The soft bed that a fingertip lies on inside a clip-on oximeter. One goes in each jaw, face to face, so 600,000 are needed a year.

Datum: the plane where the jaws meet, with x forward from the body's middle; the mouth is at x 29.
- Jaw floor: 4.5 mm from the plane, 1.1 mm thick, with a slot 1.2 × 7.2 mm at x 25.6.
- Jaw wall, inner face: an arc of R28.6 across the nose, at x 27.6 in the middle, with corners of R11.1 into sides at y ±14.6; it stands 0.1 mm further in at the floor.
- Four pegs on the floor, Ø2 × 1.8 mm, at x −4 and 13, y ±7.
- Spring bridges at x 17 to 21.2, from |y| 8 outward, 2.2 mm high.
- Springs run beside the pad from |y| 9.4 outward, back from x 17.
- Light crosses at x 4 through a clear silicone window, 5 mm square; no other light may pass.
- Fingers 9 to 14 mm thick, up to 18 mm wide, pressed with up to 70 N in a careless pinch.
- Wiped with alcohol after each user; no crevice at the window.

Soft, black and proof against alcohol points to black silicone. I have it injected round the finished window, so that the two cure into one face with no gap to clean.

The trough is 3.8 mm deep along most of its length, which leaves 0.7 mm of silicone at the bottom and a gap of 7.6 mm between two pads. It widens from about 16 mm at the light to 21 mm at the mouth. At x −6.5 it ends in a step that stops the fingertip, so the light crosses about 10.5 mm from the tip.

Behind the spring bridges the pad is 17.8 mm wide and stays 0.5 mm clear of the springs. Pockets in its back make room for the bridges.

It must come off for nobody, yet go in by hand. Holes of 1.6 mm stretch over the 2 mm pegs, and a barbed tongue at the nose, 2 mm across its head, buttons through the 1.2 mm slot.

The part in FreeCAD (millimetres):

```python
"""Finger pad."""

from math import radians, sqrt, tan
import FreeCAD as App
import Part
from FreeCAD import Vector

LENGTH, WIDTH, WALL, PLATE = 58, 32, 1.4, 1.1
NOSE_R = 30
NOSE_CORNER = 12.5
PLAY = 0.1
FIT = 0.15
SENSOR_X = 4
BED = 4.5
SEAT_X = 17
SEAT_L = 4.2
SEAT_Y = 9.1
SEAT_H = 1.1
LIGHT_HOLE = 4
TROUGH = [(-6.5, 5, 2.2), (-3, 7.1, 3.3), (3, 8, 3.8), (10, 8.2, 3.8), (18, 8.6, 3.8), (29, 10.6, 3.9)]  # x, half width, depth
PAD_REAR, PAD_W, PAD_NOSE_X, PAD_NOSE_W = -7.6, 17.8, SEAT_X, 23.6
STUDS = [(x, y) for x in (-4, 13) for y in (-7, 7)]
STUD_D = 2
STUD_H = 1.8
STUD_GRIP = 0.4
TONGUE_X, TONGUE_T, TONGUE_W, TONGUE_BARB, TONGUE_HEAD = 25.6, 1.2, 7, 0.4, 1.3  # it buttons the pad's nose into the shell
WINDOW_W = LIGHT_HOLE + 1


def upright_edges(solid):
    return [e for e in solid.Edges if abs(e.tangentAt(e.FirstParameter).z) > 0.99]


def prism(points, direction):
    wire = Part.makePolygon(points + points[:1])
    return Part.Face(wire).extrude(direction)


def outline(inset):
    """The body's nose seen from above, drawn up from the pad's back to the seam."""
    half = WIDTH / 2 - inset
    x = LENGTH / 2 - NOSE_R + sqrt((NOSE_R - inset) ** 2 - half**2)
    rear_right = Vector(-LENGTH / 2, -half, -BED)
    front_right = Vector(x, -half, -BED)
    tip = Vector(LENGTH / 2 - inset, 0, -BED)
    front_left = Vector(x, half, -BED)
    rear_left = Vector(-LENGTH / 2, half, -BED)
    wire = Part.Wire([
        Part.LineSegment(rear_right, front_right).toShape(),
        Part.Arc(front_right, tip, front_left).toShape(),
        Part.LineSegment(front_left, rear_left).toShape(),
        Part.LineSegment(rear_left, rear_right).toShape(),
    ])
    body = Part.Face(wire).extrude(Vector(0, 0, BED))
    corners = [e for e in upright_edges(body) if e.CenterOfMass.x > 0]
    return body.makeFillet(NOSE_CORNER - inset, corners)


def trough():
    sections = []
    for x, half, depth in TROUGH:
        r = (half**2 + depth**2) / (2 * depth)
        circle = Part.makeCircle(r, Vector(x, 0, r - depth), Vector(1, 0, 0))
        sections.append(Part.Wire(circle))
    return Part.makeLoft(sections, True, False, False, 8)


def pad_pockets():
    """In the pad's back: holes for the pegs, and room for the springs' seats."""
    pegs = [
        Part.makeCylinder((STUD_D - STUD_GRIP) / 2, STUD_H + 2 * PLAY, Vector(x, y, -BED))
        for x, y in STUDS
    ]
    seat_y = SEAT_Y - PLATE - FIT
    seat = Part.makeBox(
        SEAT_L + 2 * FIT, WIDTH - seat_y, SEAT_H + PLATE + FIT, Vector(SEAT_X - FIT, seat_y, -BED)
    )
    return seat.multiFuse(pegs + [seat.mirror(Vector(0, 0, 0), Vector(0, 1, 0))])


def tongue():
    neck = TONGUE_T / 2
    barb = neck + TONGUE_BARB
    tip = barb - TONGUE_HEAD / tan(radians(65))
    profile = [
        (-neck, 0),
        (-neck, -PLATE),
        (-barb, -PLATE),
        (-tip, -PLATE - TONGUE_HEAD),
        (tip, -PLATE - TONGUE_HEAD),
        (barb, -PLATE),
        (neck, -PLATE),
        (neck, 0),
    ]
    points = [Vector(TONGUE_X + x, -TONGUE_W / 2, -BED + z) for x, z in profile]
    return prism(points, Vector(0, TONGUE_W, 0))


def pad_with_window():
    """The seam lies at z = 0, the flat back below it."""
    profile = [
        (PAD_REAR, -PAD_W / 2),
        (PAD_NOSE_X, -PAD_W / 2),
        (PAD_NOSE_X, -PAD_NOSE_W / 2),
        (LENGTH, -PAD_NOSE_W / 2),
        (LENGTH, PAD_NOSE_W / 2),
        (PAD_NOSE_X, PAD_NOSE_W / 2),
        (PAD_NOSE_X, PAD_W / 2),
        (PAD_REAR, PAD_W / 2),
    ]
    pad = prism([Vector(x, y, -BED) for x, y in profile], Vector(0, 0, BED - PLAY))
    pad = pad.makeFillet(1.5, [e for e in upright_edges(pad) if e.CenterOfMass.x < 0])
    pad = pad.common(outline(WALL + 2 * PLAY))
    return pad.cut(trough()).cut(pad_pockets()).fuse(tongue())


def light_path():
    box = Part.makeBox(
        WINDOW_W, WINDOW_W, BED, Vector(SENSOR_X - WINDOW_W / 2, -WINDOW_W / 2, -BED)
    )
    return box.makeFillet(1, upright_edges(box))


def make_finger_pad():
    return pad_with_window().cut(light_path()).removeSplitter()


result = make_finger_pad()
Part.show(result)
```
